Design the shaft that carries a wrist's output gear in its hub. Distances are along the roll axis from the hub's centre, positive toward the tool.

- Bearings 25 x 37 x 7, from 17 to 24 and from -24 to -17 mm. The hub's bore between them is 34 mm.
- The gear sits against the front bearing at 24 mm and clamps its inner ring. The gear has a pocket 7.2 mm deep, 22 mm across, with a flat 9 mm from the axis. Four M3 x 25 screws, evenly spaced on a 15 mm circle with the first 45 degrees from the middle of the flat, have their heads at 46.6 mm.
- A 2 mm end plate closes the rear at -24 mm. It has a 5.8 mm centre spigot, a 3.8 mm peg 8 mm off the axis, both 2 mm long, and four M3 x 8 screws, evenly spaced on a 15 mm circle with the first 45 degrees from the peg.
- Worst load: 102 N sideways on the gear at 35 mm.
- Fifty a year.

The load bends the shaft most at the front bearing: 102 N x 14.8 mm = 1.5 N m. On a 24.8 mm section that is about 1 MPa, so printed PETG will do, even with its layers across the axis. I print it standing on the rear end.

Each bearing goes on from its own end, over its own crush ribs, so neither is dragged across the other's seat. The front one stops on a 28.6 mm collar, 3 mm high, which touches only the inner ring. A 45 degree cone under the collar saves support. The front journal ends at 23.5 mm, half a millimetre inside the bearing, so that the gear presses on the ring and not on the shaft.

Beyond it a D-shaped key, 21.8 mm across, runs to 31 mm. The front pilots start in its end and are 12 mm deep. At the rear a 6 mm bore centres the end plate, a slot takes its peg, and four pilots are 8 mm deep.

CAD program (OpenSCAD, mm):

```openscad
// Bevel shaft.

$fn = 96;
eps = 0.01;

M3_PILOT = 2.5;
LEAD = 0.5;  // lead-in on seats, journals and spigots
PUSH = 0.2;  // play of a spigot, taken off the spigot
// crush ribs in seats and on journals; their interference is twice a print's 0.15
RIBS = 8;
RIB_D = 1.2;
RIB_PRESS = 0.3;
PEG_ROOM = 0.4;
PEG_SLOT = 1;  // one seat locates a print; the peg that clocks it lies in a slot so much longer than wide, which points at that seat
DOWEL_D = 4;
ROLL_BEARING = [25, 37, 7];  // 6805-ZZ
SPIGOT_H = 2;
ROLL_SHOULDER_D = 28.6;
HUB_Y = 24;
COLLAR_H = 3;
SHAFT_BORE = 6;
SHAFT_CIRCLE = 15;
SHAFT_KEY_D = 22;
SHAFT_KEY_FLAT = 9;
SHAFT_KEY_H = 7;
FRONT_PILOT_H = 12;
REAR_PILOT_H = 8;
END_PLATE_PEG_X = 8;

bore = ROLL_BEARING[0];
width = ROLL_BEARING[2];
r = (bore - PUSH) / 2;
collar = ROLL_SHOULDER_D / 2;
shoulder = HUB_Y - width;

// A bore that is entered at z = 0, with its lead-in.
module bore_cut(d, h, lead = LEAD) {
    rotate_extrude()
        polygon([[0, -eps], [d / 2 + lead + eps, -eps], [d / 2, lead], [d / 2, h], [0, h]]);
}

// A spigot or journal whose free end is at z = h, with its lead-in.
module spigot(d, h, lead = LEAD) {
    rotate_extrude()
        polygon([[0, 0], [d / 2, 0], [d / 2, h - lead], [d / 2 - lead, h], [0, h]]);
}

// The room for a clocking peg that enters at z = 0, with its lead-in: close across, free along x.
module peg_slot(d, h, lead = LEAD) {
    hull()
        for (x = [-PEG_SLOT / 2, PEG_SLOT / 2])
            translate([x, 0, -eps])
                cylinder(h = lead + eps, r1 = d / 2 + lead + eps, r2 = d / 2);
    hull()
        for (x = [-PEG_SLOT / 2, PEG_SLOT / 2])
            translate([x, 0, 0])
                cylinder(h = h, d = d);
}

// From a shoulder at z = 0 to a lead-in just short of h.
module crush_rib(h) {
    spigot(RIB_D, h - LEAD, 0.4);
}

// A journal whose free end is at z = h: a push fit, widened by crush ribs.
module ribbed_journal(d, h) {
    spigot(d - PUSH, h);
    for (i = [0 : RIBS - 1])
        rotate([0, 0, i * 360 / RIBS])
            translate([(d + RIB_PRESS - RIB_D) / 2, 0, 0])
                crush_rib(h);
}

// A round key with one flat, chamfered around its free end.
module shaft_key(play, h) {
    flat = SHAFT_KEY_FLAT - play / 2;
    intersection() {
        spigot(SHAFT_KEY_D - play, h);
        rotate([90, 0, 0])
            linear_extrude(height = 2 * SHAFT_KEY_D, center = true)
                polygon([
                    [-SHAFT_KEY_D, -1], [flat, -1], [flat, h - LEAD],
                    [flat - LEAD - 1, h + 1], [-SHAFT_KEY_D, h + 1]
                ]);
    }
}

// each bearing goes on from its own end, over crush ribs of its own; the front one stops on the collar
difference() {
    union() {
        rotate_extrude()
            polygon([
                [0, -shoulder], [r, -shoulder],
                [r, shoulder - COLLAR_H - collar + r], [collar, shoulder - COLLAR_H],
                [collar, shoulder], [0, shoulder]
            ]);
        translate([0, 0, -shoulder])
            mirror([0, 0, 1])
                ribbed_journal(bore, width);
        // it stops short of the gear's boss, so that the boss bears on the bearing
        translate([0, 0, shoulder])
            ribbed_journal(bore, width - LEAD);
        translate([0, 0, HUB_Y - LEAD])
            shaft_key(PUSH, SHAFT_KEY_H + LEAD);
    }

    translate([0, 0, -HUB_Y])
        bore_cut(SHAFT_BORE, 2 * HUB_Y + SHAFT_KEY_H + eps);

    translate([END_PLATE_PEG_X, 0, -HUB_Y])
        peg_slot(DOWEL_D, SPIGOT_H + PEG_ROOM);

    for (a = [45 : 90 : 315])
        rotate([0, 0, a])
            translate([SHAFT_CIRCLE / 2, 0, 0]) {
                translate([0, 0, HUB_Y + SHAFT_KEY_H - FRONT_PILOT_H])
                    cylinder(h = FRONT_PILOT_H + eps, d = M3_PILOT);
                translate([0, 0, -HUB_Y - eps])
                    cylinder(h = REAR_PILOT_H + eps, d = M3_PILOT);
            }
}
```
